Please design the motor shaft of a hollow robot joint. Sizes are diameters in mm; z runs along the axis from the side port's axis, positive toward the lid.

- Bearings 25 × 37 × 7: z −62.5 to −55.5 and 7.5 to 14.5.
- Wave generator, bore 28 H6 with a flat 13.3 from the axis: −53.5 to −44.5. It also pushes along the shaft.
- Seal lip for a 32 shaft: −25.
- Rotor, bore 30, bonded on: −15 to 5.
- Brake stack, bore 25: from the rear bearing to a 1.2 thick circlip at 25.72, which it pushes with 400 N.
- Encoder hub, bore 24: 28.5 to 32.25.

An 18 tube turns separately inside. The rear bearing is fitted first, then the shaft enters from the gear's end. Peak torque is 2.1 Nm, speed 3,030 rpm. We need 9,000 a year.

Torque hardly matters: at the flat, 2.1 Nm gives less than 1 MPa. Fits, wear and true running decide, so the shaft is 42CrMo4, turned from pre-hardened bar, with no hardening afterwards to distort it. Handbooks ask for a harder track under a seal lip at 5 m/s, so its wear is to be tested.

The largest diameter, the 32 seal track, sits in the middle. Diameters step down toward both ends, so every piece slides on from its own side and the rotor gets a shoulder at z −15.

Bearing journals, wave generator seat and seal track are ground. The journals are k5. The generator's seat is p6, so the press fit takes its thrust and the milled flat secures it against turning. Reliefs 1.1 wide and 0.2 deep let the wheel run out at the shoulders of the journals and of the generator's seat. That seat is ground up to the 32 shoulder at z −44.5: without a relief, the radius that the wheel leaves there can keep the generator off the shoulder. The relief, from z −45.6 to −44.5, leaves 7.9 of the press fit's 9 length.

The rotor seat is 0.08 under size for the adhesive. The 19 bore leaves 0.5 all round the inner tube. A groove, 23.9 across and 1.3 wide, holds the circlip.

CAD program (CadQuery, mm):

```python
"""Large input shaft."""

import math
import cadquery as cq

LEAD_IN = 0.5
PILOT_PLAY = 0.025
BOND_GAP = 0.04
JOURNAL_PRESS = 0.006
CAM_PRESS = 0.017  # p6 in the wave generator's H6 bore, which holds it against the gear's thrust
RELIEF_W, RELIEF_DEPTH, DRIVE_FLAT = 1.1, 0.2, 0.7  # on the input shaft
STAR_LIFT, STAR_T, SHIM_T = 7.7, 1.52, 0.5
OPTICAL_H, OPTICAL_GAP = 1, 0.75  # the motor encoder's chip, and its gap to the disc
POST_H = 12
PLATE_T = 3
PLATE_BOSS_H = 3


class Large:
    """Base, shoulder and elbow: gear size 25."""
    spline_z = -55
    cam_w = 9
    rotor_seat, stack_z, stack_h = 15, -15, 20
    back_z = 16
    journal, bearing_w, lip_t = 12.5, 7, 1.5
    shaft_r, shaft_bore = 14, 9.5
    clip_t, groove_r, groove_w = 1.2, 11.95, 1.3  # DIN 471


s = Large

# levels along a module's axis
s.front_bearing_z = s.spline_z - 0.5 - s.bearing_w
s.cam_z = s.spline_z + 1.5
s.stack_top = s.stack_z + s.stack_h
s.rear_bearing_z = s.back_z - s.lip_t - s.bearing_w
s.star_z = s.back_z + STAR_LIFT
s.clip_z = s.star_z + STAR_T + SHIM_T
s.plate_z = s.back_z + POST_H
s.deck_z = s.plate_z + PLATE_T
s.board_z = s.deck_z + PLATE_BOSS_H
s.disc_z, s.shaft_top = s.board_z - 5.5, s.board_z - OPTICAL_H - OPTICAL_GAP
s.track_r = s.rotor_seat + 1
s.disc_seat = s.journal - 0.5
s.reliefs = (s.front_bearing_z + s.bearing_w - RELIEF_W, s.rear_bearing_z)


def chamfered(points):
    """An outline of (r, z) corners; a third number chamfers that corner."""
    out = []
    for k, p in enumerate(points):
        if len(p) == 2:
            out.append(p)
            continue
        for q in (points[k - 1], points[(k + 1) % len(points)]):
            f = p[2] / math.dist(p[:2], q[:2])
            out.append((p[0] + f * (q[0] - p[0]), p[1] + f * (q[1] - p[1])))
    return out


def ring(inner, outer, height, z=0):
    return cq.Workplane("XY", origin=(0, 0, z)).circle(outer).circle(inner).extrude(height)


def drive_flat(s):
    """The sketch of what is milled off the wave generator's seat."""
    return (
        cq.Workplane("XY", origin=(s.shaft_r - DRIVE_FLAT, 0, s.cam_z + s.cam_w))
        .rect(2 * DRIVE_FLAT, s.shaft_r, centered=(False, True))
    )


def input_shaft_outline(s):
    front, cam_top, rear = s.front_bearing_z + s.bearing_w, s.cam_z + s.cam_w, s.rear_bearing_z + s.bearing_w
    journal, plug, rotor = s.journal + JOURNAL_PRESS, s.shaft_r + CAM_PRESS, s.rotor_seat - BOND_GAP
    brake, disc = s.journal - PILOT_PLAY, s.disc_seat - PILOT_PLAY
    return [(s.shaft_bore, s.front_bearing_z, 0.3), (journal, s.front_bearing_z, LEAD_IN), (journal, front), (plug, front, 0.3), (plug, cam_top),
            (s.track_r, cam_top, 0.7), (s.track_r, s.stack_z), (rotor, s.stack_z), (rotor, s.stack_top), (s.shaft_r, s.stack_top + 1),
            (s.shaft_r, s.rear_bearing_z), (journal, s.rear_bearing_z), (journal, rear), (brake, rear + 0.2),
            (brake, s.disc_z, 0.3), (disc, s.disc_z), (disc, s.shaft_top, 0.3), (s.shaft_bore, s.shaft_top, 0.3)]


part = (
    cq.Workplane("XZ")
    .polyline(chamfered(input_shaft_outline(s)))
    .close()
    .revolve(360, (0, 0, 0), (0, 1, 0))
)
part = part.cut(ring(s.groove_r, s.shaft_r, s.groove_w, s.clip_z + s.clip_t - s.groove_w))
for z in s.reliefs:
    part = part.cut(ring(s.journal - RELIEF_DEPTH, s.shaft_r, RELIEF_W, z))
# The wave generator's seat has its relief at the seal track's shoulder
part = part.cut(ring(s.shaft_r - RELIEF_DEPTH, s.track_r, RELIEF_W, s.cam_z + s.cam_w - RELIEF_W))
part = part.cut(drive_flat(s).extrude(-s.cam_w - 2))

result = part
```
